Fine MDF dust must stay out of a router spindle's front bearings, and the cap at its nose has to see to that while also holding the bearings' outer rings endways. Taking the front housing's face as datum, the 55 mm outer ring lies about 3 mm inside a 55.01 mm bore, varying with each bearing stack; a locknut turning at up to 21,000 rpm is 48 mm across from 15 to 9 mm ahead and 38 mm from there to 3 mm inside, and the shaft's spanner flats end 17 mm ahead. The housing is 77 mm across, with six M4 threads evenly spaced on a 63 mm circle, the first 30° from the top, and, at the top of that circle, an outlet, with an O-ring let into the face round it, for shop air at 4 bar, of which 50 l/min can be spared; output is 1,500 spindles a year.

A rubber lip on the locknut's 38 mm neck would rub at π × 0.038 × 350 = 42 m/s, far too fast, so the cap seals without contact. Its bore steps round the locknut as a labyrinth, with an air groove at the neck. The radial gap is 0.4 mm towards the cutter and 0.15 mm towards the bearings, so most air leaves forwards and carries dust away.

A 1 mm jet in the rear face limits the flow to 0.785 mm² × 5 bar absolute × 9 = 35 l/min. It meets a 2.5 mm cross drilling into the groove, threaded M3 at its mouth for a plug.

The cap is turned from C45 and nickel-plated against rust. Spigot and seal bore are cut in one chucking, which keeps the narrow gap even. The spigot is ground to the measured bearing stack, nominally 3.02 mm long, to nip the outer rings by 0.02 mm. The cap stands 15.5 mm ahead of the housing and leaves the spanner flats free.

CAD program (build123d, mm):

```python
"""Nose cap. z runs rearward from its front face, so the housing's face is at z = 15.5; x points up."""

from math import radians, tan
from build123d import *

SMALL_EDGE = 0.3
SLIP = 0.03
CLEAR = {3: 3.4, 4: 4.5, 5: 5.5}
COUNTERBORE = {4: 7.5, 5: 9.5}
DRILL_POINT = 140
CAP_D = 74
CAP_L = 15.5
CAP_EDGE = 0.8
FRONT_D = 55
SHOULDER_D = 50
CAP_SPIGOT_L = 3
CAP_NIP = 0.02  # the nose cap's spigot is ground to nip the measured bearing stack by this
LOCK_D, LOCK_HEAD_L, LOCK_NECK_D = 48, 6, 38
OUTER_GAP, INNER_GAP, FACE_GAP = 0.4, 0.15, 0.5
AIR_GROOVE_D, AIR_GROOVE_W, AIR_GROOVE_Z = 43, 4, 11
AIR_D = 2.5
AIR_PLUG = 3
AIR_PLUG_TAP = 4.1
JET_D = 1  # meters the sealing air to 35 l/min at 4 bar
CAP_RECESS_L = LOCK_HEAD_L + 2 * FACE_GAP
CAP_CIRCLE = (63, 6, 30)
CAP_SCREW = 4
CAP_SINK = 4.5
AIR_CIRCLE = (CAP_CIRCLE[0], 1, 0)


def section(*corners):
    """Half section to revolve, through (diameter, z) corners."""
    with BuildSketch(Plane.XZ) as half:
        with BuildLine():
            Polyline([(d / 2, z) for d, z in corners], close=True)
        make_face()
    return half.sketch


def to_axis(*corners):
    return section((0, corners[0][1]), *corners, (0, corners[-1][1]))


def stepped(start, *steps):
    """Half section of a row of cylinders, each given as (diameter, z of its end)."""
    starts = [start] + [z for _, z in steps]
    return to_axis(*[corner for (d, end), z in zip(steps, starts) for corner in ((d, z), (d, end))])


def rims(piece, *circles):
    """The circular edges at each (diameter, z)."""
    return [e for e in piece.edges().filter_by(GeomType.CIRCLE)
            if any(abs(2 * e.radius - d) < 0.1 and abs(e.arc_center.Z - z) < 0.01 for d, z in circles)]


def circle(pcd, count, start=0):
    return PolarLocations(pcd / 2, count, start)


def front(z=0):
    """A face that looks toward the nose."""
    return Location((0, 0, z), (180, 0, 0))


def radial(r, z, angle=0):
    """A face that looks away from the axis."""
    return Rot(Z=angle) * Location((r, 0, z), (0, 90, 0))


def on_front(pattern, z=0):
    return [place * front(z) for place in circle(*pattern)]


def on_back(pattern, z):
    return [place * Pos(Z=z) for place in circle(*pattern)]


def drill(places, d, depth, thread=None, thread_l=0, point=DRILL_POINT):
    """Blind holes with the drill's point, tapped at the mouth if a thread is given."""
    mouth = [(thread, 0), (thread, -thread_l), (d, -thread_l)] if thread else [(d, 0)]
    with BuildPart() as tool:
        revolve(section((0, 0), *mouth, (d, -depth), (0, -depth - d / 2 / tan(radians(point / 2)))))
    with Locations(places):
        add(tool.part, mode=Mode.SUBTRACT)


end = CAP_L + CAP_SPIGOT_L + CAP_NIP
with BuildPart() as cap:
    revolve(stepped(0, (CAP_D, CAP_L), (FRONT_D - SLIP, end)))
    revolve(stepped(0, (LOCK_D + 2 * OUTER_GAP, CAP_RECESS_L), (LOCK_NECK_D + 2 * OUTER_GAP, AIR_GROOVE_Z - AIR_GROOVE_W / 2),
                    (AIR_GROOVE_D, AIR_GROOVE_Z + AIR_GROOVE_W / 2), (LOCK_NECK_D + 2 * INNER_GAP, end - 2 * FACE_GAP),
                    (SHOULDER_D, end)), mode=Mode.SUBTRACT)  # labyrinth with its air groove
    chamfer(rims(cap, (CAP_D, 0)), CAP_EDGE)
    chamfer(rims(cap, (CAP_D, CAP_L), (FRONT_D, end)), SMALL_EDGE)
    with Locations(on_front(CAP_CIRCLE)):
        CounterBoreHole(CLEAR[CAP_SCREW] / 2, COUNTERBORE[CAP_SCREW] / 2, CAP_SINK)
    drill([radial(CAP_D / 2, AIR_GROOVE_Z)], AIR_D, (CAP_D - LOCK_NECK_D) / 2, AIR_PLUG, AIR_PLUG_TAP)
    drill(on_back(AIR_CIRCLE, CAP_L), JET_D, CAP_L - AIR_GROOVE_Z)

result = cap.part
```
